- Second handle of an impact drill. The user sets it at any angle round the nose and locks it by hand.
- Datum: the nose's axis, at the handle's middle plane. The handle points down.
- The nose is a plastic collar, 43 mm in diameter, reaching 16 mm ahead and 12 mm behind.
- When a bit jams, the hand pushes sideways with 100 N, 100 mm below the axis.
- It carries a depth rod of 7.5 mm, parallel to the axis, 38 mm left and 12 mm up.
- A catch for the rod, 13.6 mm wide, rocks on a 3 × 20 mm pin, 29.5 mm left and 10.5 mm up. It reaches from 25.5 to 51 mm left, and from 3.5 mm below the axis to 18.5 above. A 4 mm spring pushes it outward from 24.5 mm left, 1.5 mm up.
- Room for a gloved fist.
- 200,000 a year.

Any angle means friction, so I use a split ring. The jam is 10 N m, which takes 465 N of friction on the collar. An M6 bolt, 34.5 mm below the axis, draws the ring's two legs together across a 4 mm slit; its nut is pressed into one leg, and a knob turns it.

If the grip joined both legs, the bolt would have to bend it. It hangs on one leg only, and a 2 mm gap frees the other. That leg carries the whole push, so it blends into the flange and continues as a 3 mm web, 20 mm down inside the grip.

Everything is one moulding in glass-filled nylon. The ring is 20 mm wide and 8 mm thick, cored from behind to walls of about 3 mm. The grip gives some 100 mm between flange and foot, and is hollow from below.

A box on the left guides the rod at both ends. Between them a window takes the catch, whose pin is pressed into 2.9 mm holes.

The part in FreeCAD (millimetres):

```python
"""Side handle."""

import math

import FreeCAD as App
import Part
from FreeCAD import Vector

DRAFT = 1.5
COLLAR_D = 43
RING_W = 20
RING_D = 59
SLIT = 4
NECK = [(-19.5, -15), (19.5, -15), (15, -50), (-15, -50)]
BOX, BOX_W, BOX_R, BOX_EDGE = [(-12, 24), (-41, 21.5), (-46.5, 12), (-42, -1), (-17, -19), (-5, -8)], 22, 4, 0.9
SEAM_W, SEAM_H = 1.2, 0.4
LEG_POCKET, LEG_WALL = [(5.2, -25), (15, -21), (12, -47.8), (5.2, -47.8)], 3
LEG_FOOT = [(way * x, z) for way in (1, -1) for x, z in [(9.4, -42.5), (10.2, -45.3), (11.6, -46.9), (14, -48.2), (14, -49.5)][::way]]  # blends the fixed leg into the flange
GRIP_ROOF, GRIP_WEB, GRIP_WEB_L = -51, 3, 20  # a web carries the leg's inner wall on into the grip
RING_POCKETS = [(-50, 10), (14, 78), (82, 147), (199, 228)]  # degrees from +y
BOX_POCKETS = [[(-22.8, 9), (-22.8, 20.2), (-15.5, 20.8)], [(-22.6, -7.5), (-28.5, -7.5), (-22.6, -12)]]
HANDLE_GRIP = [(13.2, -54), (13.4, -66), (14, -80), (15, -102), (15.4, -128), (14.4, -151)]  # radius, z
HANDLE_TOP, HANDLE_END, HANDLE_FLANGE_D, HANDLE_FOOT_D = -46.5, -163, 50, 37
BOLT_Z = -34.5
BOLT_D = 6
KNOB_Y = -18
KNOB_HUB = 15
NUT_Y = 10
HEXAGON = 10
WINDOW = (14, -25.5, -5, 18.8)  # width, back, floor, roof
CATCH_PIVOT = (-29.5, 10.5)
CATCH_PIN = (3, 20)
CATCH_SPRING = (1.5, 4, 10.5)
SPRING_SINK = 1
ROD_AT = (-38, 12)
ROD_D = 7.5


def tan(degrees):
    return math.tan(math.radians(degrees))


def spot(plane, x, y, z):
    """A point given in the plane's own coordinates."""
    return {"XY": Vector(x, y, z), "XZ": Vector(x, -z, y), "YZ": Vector(z, x, y)}[plane]


def inset(points, by):
    """The polygon with each side moved inward."""
    ps = [Vector(*p, 0) for p in points]
    turn = math.copysign(1, sum(a.cross(b).z for a, b in zip(ps, ps[1:] + ps[:1])))
    normals = [Vector(0, 0, turn).cross(b - a).normalize() for a, b in zip(ps, ps[1:] + ps[:1])]
    moved = [p + (m + n) * (by / (1 + m.dot(n))) for p, m, n in zip(ps, normals[-1:] + normals, normals)]
    return [(p.x, p.y) for p in moved]


def outline(points, plane, offset=0, r=0):
    ps = [spot(plane, *p, offset) for p in points]
    if not r:
        return Part.makePolygon(ps + ps[:1])
    corners = []  # start, middle and end of each rounding
    for before, p, after in zip(ps[-1:] + ps, ps, ps[1:] + ps[:1]):
        a, b = (before - p).normalize(), (after - p).normalize()
        half = a.getAngle(b) / 2
        back = r / math.tan(half)
        corners.append((p + a * back, p + (a + b).normalize() * (r / math.sin(half) - r), p + b * back))
    edges = []
    for corner, following in zip(corners, corners[1:] + corners[:1]):
        edges += [Part.Arc(*corner).toShape(), Part.LineSegment(corner[2], following[0]).toShape()]
    return Part.Wire(edges)


def prism(points, start=0, end=40, draft=DRAFT, r=0, plane="XZ"):
    """A polygon drawn from start to end along the plane's normal, narrowing by the draft."""
    by = tan(draft) * abs(end - start)
    return Part.makeLoft([outline(points, plane, start, r), outline(inset(points, by), plane, end, r and r - by)], True, True)


def rect(x0, x1, z0, z1):
    return [(x0, z0), (x1, z0), (x1, z1), (x0, z1)]


def peg(at, d, start, end, draft=0, plane="XZ"):
    """A round pin from start to end along the plane's normal, narrowing by the draft."""
    base = spot(plane, *at, start)
    along = spot(plane, 0, 0, math.copysign(1, end - start))
    length = abs(end - start)
    if draft:
        cone = Part.makeCone(d / 2, d / 2 - tan(draft) * length, length, base, along)
        return cone.rotated(base, along, 180) if along.x > 0 else cone  # the closing edge faces down, into the slit
    return Part.makeCylinder(d / 2, length, base, along)


def turned(profile):
    """A profile of (radius, z) revolved about z."""
    face = Part.Face(outline(profile, "XZ"))
    return face.revolve(Vector(0, 0, 0), Vector(0, 0, 1), 360)


def both_ways(points, start, end, draft=1, r=0):
    return [prism(points, way * start, way * end, draft, r, "YZ") for way in (1, -1)]


def catch_window():
    wide, back, floor, roof = WINDOW
    return prism(rect(-wide / 2, wide / 2, floor, roof), -back, 60, -0.55)


def spring_seat():
    z, d, _ = CATCH_SPRING
    return peg((0, z), d + 0.6, 1 - WINDOW[1], -WINDOW[1] - SPRING_SINK, 5)


def bolt_way():
    """The bolt's hole, and the pocket that its nut is pressed into."""
    r = (HEXAGON - 0.15) / math.sqrt(3)
    corners = [(r * math.cos(a), BOLT_Z + r * math.sin(a)) for a in (math.radians(60 * k + 30) for k in range(6))]
    return [peg((0, BOLT_Z), BOLT_D + 0.6, -NUT_Y, -KNOB_Y + 5, -0.5), prism(corners, -NUT_Y, -25, -0.6)]


def grip_core():
    half, y = GRIP_WEB / 2, -(SLIT + LEG_WALL) / 2
    web = prism(rect(-15, 15, y - half, y + half), GRIP_ROOF + 1, GRIP_ROOF - GRIP_WEB_L, 0.8, plane="XY")
    core = turned([(0, GRIP_ROOF), (9.8, GRIP_ROOF), (10.5, GRIP_ROOF - 0.7), (12.5, HANDLE_END), (0, HANDLE_END)])
    return core.rotated(Vector(0, 0, 0), Vector(0, 0, 1), -20).cut(web)  # the closing edge starts inside the web


def grip_body():
    top = [(0, HANDLE_TOP), (14, HANDLE_TOP - 1.2), (flange - 0.7, HANDLE_TOP - 3), (flange, HANDLE_TOP - 3.8),
           (flange - 0.7, HANDLE_TOP - 4.6), (15.5, HANDLE_TOP - 4.9)]
    end = [HANDLE_GRIP[-1], (15.6, HANDLE_END + 11), (15.8, HANDLE_END + 5), (foot - 0.5, HANDLE_END + 3.8),
           (foot, HANDLE_END + 2), (foot - 0.7, HANDLE_END), (0, HANDLE_END), top[0]]
    top, middle, end = [[Vector(x, 0, z) for x, z in points] for points in (top, HANDLE_GRIP, end)]

    # hollow under the flange
    r = 2.5
    chord = middle[0] - top[-1]
    sagitta = r - math.sqrt(r ** 2 - (chord.Length / 2) ** 2)
    inward = Vector(chord.z, 0, -chord.x).normalize()
    hollow = Part.Arc(top[-1], (top[-1] + middle[0]) * 0.5 + inward * sagitta, middle[0])

    spline = Part.BSplineCurve()
    spline.interpolate(middle)
    wire = Part.Wire(Part.makePolygon(top).Edges + [hollow.toShape(), spline.toShape()] + Part.makePolygon(end).Edges)
    return Part.Face(wire).revolve(Vector(0, 0, 0), Vector(0, 0, 1), 360)


flange, foot, bore = HANDLE_FLANGE_D / 2, HANDLE_FOOT_D / 2, COLLAR_D / 2
ring = [peg((0, 0), RING_D, 0, way * RING_W / 2, 1, "YZ") for way in (1, -1)]
handle = ring[0].fuse(ring[1:] + both_ways(NECK, 0, RING_W / 2 - 0.4))

cheek = BOX_W / 2 - BOX_EDGE
steps = [(0, 0), (cheek, cheek * tan(1)), (BOX_W / 2, BOX_EDGE)]  # along x, inward
handle = handle.fuse([
    Part.makeLoft([outline(inset(BOX, by), "YZ", way * x, BOX_R - by) for x, by in steps], True, True) for way in (1, -1)
])
handle = handle.fuse([peg((0, 0), RING_D + 2 * SEAM_H, 0, way * SEAM_W / 2, 5, "YZ") for way in (1, -1)])  # the seam round ring and box
handle = handle.fuse(both_ways(inset(BOX, -SEAM_H), 0, SEAM_W / 2, 5, BOX_R + SEAM_H))
handle = handle.fuse([half.common(prism(LEG_FOOT, 0, 30, 0)) for half in both_ways(NECK, 0, 15)])

handle = handle.fuse(grip_body())

pockets = [p for way in (1, -1) for p in both_ways([(way * y, z) for y, z in LEG_POCKET], LEG_WALL / 2, 30, -1, 2)]
handle = handle.cut([pocket.cut(peg((0, BOLT_Z), BOLT_D + 6.6, -20, 20)) for pocket in pockets])
handle = handle.fuse([
    peg((0, BOLT_Z), KNOB_HUB, -KNOB_Y - 3.5, -KNOB_Y),
    peg((0, BOLT_Z), KNOB_HUB + 1.5, 2.5 - NUT_Y, KNOB_Y),
])
handle = handle.cut([peg((0, 0), 2 * bore, 0, way * 15, -0.55, "YZ") for way in (1, -1)]
                    + both_ways(rect(-SLIT / 2, SLIT / 2, HANDLE_TOP - 1.5, -10), 0, 30, -1, 1.7))
handle = handle.cut(both_ways(rect(0, flange, HANDLE_TOP - 1.5, HANDLE_TOP + 0.5), 0, 30, -1))  # frees the nut's leg, so that the bolt draws the ring shut
handle = handle.cut(peg(CATCH_PIVOT, CATCH_PIN[0] - 0.1, -15, 15, plane="YZ"))

groove = turned([(bore + 2.9, 3 - RING_W / 2), (RING_D / 2 - 2.9, 3 - RING_W / 2), (RING_D / 2 - 2.5, 15), (bore + 2.5, 15)])
groove = groove.rotated(Vector(0, 0, 0), Vector(0, 1, 0), 90)
for a, b in RING_POCKETS:  # the ring is cored from behind
    wedge = [(0, 0), *((60 * math.cos(math.radians(t)), 60 * math.sin(math.radians(t))) for t in (a, (a + b) / 2, b))]
    handle = handle.cut(groove.common(prism(wedge, -10, 16, -1, plane="YZ")))

handle = handle.cut([prism(pocket, 3 - RING_W / 2, 15, -0.6, 0.5, "YZ") for pocket in BOX_POCKETS])
handle = handle.cut([peg(ROD_AT, ROD_D + 0.3, way * 6, way * 15, -0.6, "YZ") for way in (1, -1)]
                    + [catch_window(), spring_seat(), *bolt_way()])
handle = handle.cut(grip_core())

result = handle.removeSplitter()
Part.show(result)
```
